This part closes the bottom, the rear end and the front end of a 27 litre hydraulic oil tank on a slope mower.

Origin: the tank's lower rear edge, outside; y forward, z up.

- Two flat side plates stand 170 mm apart, inside to inside, and are welded along the part's edges.
- The tank is 550 mm long outside. The lid's underside meets the rear end at z = 314.5 mm and the front end at 221 mm.
- Three feet, 30 mm wide, carry the tank from below at y = 45, 275 and 505 mm. Inside, a cross wall is welded on at y = 214 mm.
- A drain boss with a 20 mm spigot and a 28 mm flange is welded into the front end, its middle at z = 26 mm and 22.5 mm from the right side plate.
- Up to 312 mm of oil stands on it, with jolts of 5 g.
- It must stay oil-tight outdoors. 40 a year.

Three separate plates would put two more welded seams at the lowest corners, always under oil. A single strip with both ends folded up avoids them.

It is 2.5 mm aluminium 5052-H32, which folds and welds well and needs no coating. It is laser-cut 170 mm wide to drop between the side plates, and bent at 8 mm inside radius.

Oil 312 mm deep presses with 2.7 kPa. Across 170 mm the floor sees about 6 MPa, or 31 MPa in a 5 g jolt.

The bend rises 10.5 mm up the front end. The drain hole, 20.2 mm wide with its middle at 26 mm, leaves the boss's flange on flat metal, 1.5 mm above the bend.

The part in build123d (millimetres):

```python
"""Oil tank floor.

y = 0 is the tank's rear end, as in the brief, but the tank's underside lies at z = 521 here, and the part reaches from x = 177.5 to 347.5.
"""

from math import acos, degrees, hypot, radians, tan
from build123d import *

X, Y, Z = Vector(1, 0, 0), Vector(0, 1, 0), Vector(0, 0, 1)
TANK_X = (175, 330)
TANK_L = 290
TANK_Z = (521, 838)
TANK_T = 2.5
OIL_TANK_X = 350
OIL_TANK_L = 550
OIL_TANK_NOSE_Z = 745
OIL_DRAIN = (325, 547)


def at(point, z=Z, x=None):
    """A place: its origin, and the way that its z (and x) point."""
    z = Vector(z).normalized()
    x = Vector(x) if x is not None else (X if abs(z.X) < 0.9 else Y)
    return Location(Plane(origin=point, x_dir=x - z * x.dot(z), z_dir=z))


def face_through(points, radii):
    face = Face(Wire.make_polygon(points))
    for point, radius in zip(points, radii):
        if radius:
            face = face.fillet_2d(radius, [face.vertices().sort_by_distance(point)[0]])
    return face


def drill(starts, way, d, depth):
    """Holes from each start, along a way."""
    add([Solid.make_cylinder(d / 2, depth, Plane(at(start, way))) for start in starts], mode=Mode.SUBTRACT)


def folded(t, r, metal, *panels):
    """Sheet of thickness t, bent at the inner radius r. A panel is a list of corners (x, y, z) or (x, y, z, radius) on one
    face of the sheet; metal points from the first panel into the sheet; each further panel's first edge lies on an edge of an earlier one."""
    sharp = [[Vector(c[:3]) if isinstance(c, tuple) else c for c in panel] for panel in panels]
    flat, into, bends, done = [list(panel) for panel in sharp], [Vector(metal).normalized()], [], set()

    def inward(panel, k):
        normal = sum((a.cross(b) for a, b in zip(panel, panel[1:] + panel[:1])), Vector())
        return normal.cross(panel[(k + 1) % len(panel)] - panel[k]).normalized()

    def set_back(p, k, by):
        panel, way, n = flat[p], inward(sharp[p], k), len(flat[p])
        if (p, k) not in done:
            for corner, beside in ((k, k - 1), ((k + 1) % n, (k + 2) % n)):
                run = panel[beside] - panel[corner]
                panel[corner] = panel[corner] + run * (by / run.dot(way))
        done.add((p, k))

    def carries(panel, k, a, b):
        start, run = panel[k], panel[(k + 1) % len(panel)] - panel[k]
        return 0 < ((a + b) / 2 - start).dot(run) < run.dot(run) and all((point - start).cross(run.normalized()).length < 1e-3 for point in (a, b))

    for c, child in list(enumerate(sharp))[1:]:
        p, k = next((p, k) for p in range(c) for k in range(len(sharp[p])) if carries(sharp[p], k, *child[:2]))
        out, on = -inward(sharp[p], k), inward(child, 0)
        about, angle = out.cross(on).normalized(), degrees(acos(out.dot(on)))
        radius = r + t if on.dot(into[p]) > 0 else -r
        into.append(into[p].rotate(Axis((0, 0, 0), about), angle))
        set_back(p, k, abs(radius) * tan(radians(angle / 2)))
        set_back(c, 0, abs(radius) * tan(radians(angle / 2)))
        bends.append((p, k, c, about, angle, radius))
    solids = [Solid.extrude(face_through(points, [c[3] if isinstance(c, tuple) and len(c) > 3 else 0 for c in panel]), way * t) for points, panel, way in zip(flat, panels, into)]
    for p, k, c, about, angle, radius in bends:
        root = flat[p][k]
        spans = [sorted((point - root).dot(about) for point in edge) for edge in ((root, flat[p][(k + 1) % len(flat[p])]), flat[c][:2])]
        a, b = root + about * max(spans[0][0], spans[1][0]), root + about * min(spans[0][1], spans[1][1])
        solids.append(Solid.revolve(Face(Wire.make_polygon([a, b, b + into[p] * t, a + into[p] * t])), angle, Axis(root + into[p] * radius, about)))
    add(solids[0].fuse(*solids[1:], tol=1e-4))


def strip(t, r, profile, low, high, plane, left=True):
    """A strip bent along a profile of (u, v), from low to high across; the metal lies left of the profile, or right of it."""
    spot = lambda c, w: plane.from_local_coords((c[0], c[1], w))
    metal = plane.z_dir.cross(spot(profile[1], 0) - spot(profile[0], 0)) * (1 if left else -1)
    folded(t, r, metal, *([spot(a, low), spot(a, high), spot(b, high), spot(b, low)] for a, b in zip(profile, profile[1:])))


ALONG = Plane(origin=(0, 0, 0), x_dir=Y, z_dir=X)  # u = y, v = z, seen from the right
OIL_X = (TANK_X[0] + TANK_T, OIL_TANK_X - TANK_T)
OIL_SLOPE = (TANK_Z[1] - OIL_TANK_NOSE_Z) / (OIL_TANK_L - TANK_L)

top, nose = TANK_Z[1] - TANK_T, OIL_TANK_NOSE_Z - TANK_T * hypot(1, OIL_SLOPE)
with BuildPart() as part:
    strip(TANK_T, 8, [(0, top), (0, TANK_Z[0]), (OIL_TANK_L, TANK_Z[0]), (OIL_TANK_L, nose)], *OIL_X, ALONG)
    drill([(OIL_DRAIN[0], OIL_TANK_L, OIL_DRAIN[1])], -Y, 20.2, TANK_T)

result = part.part
```
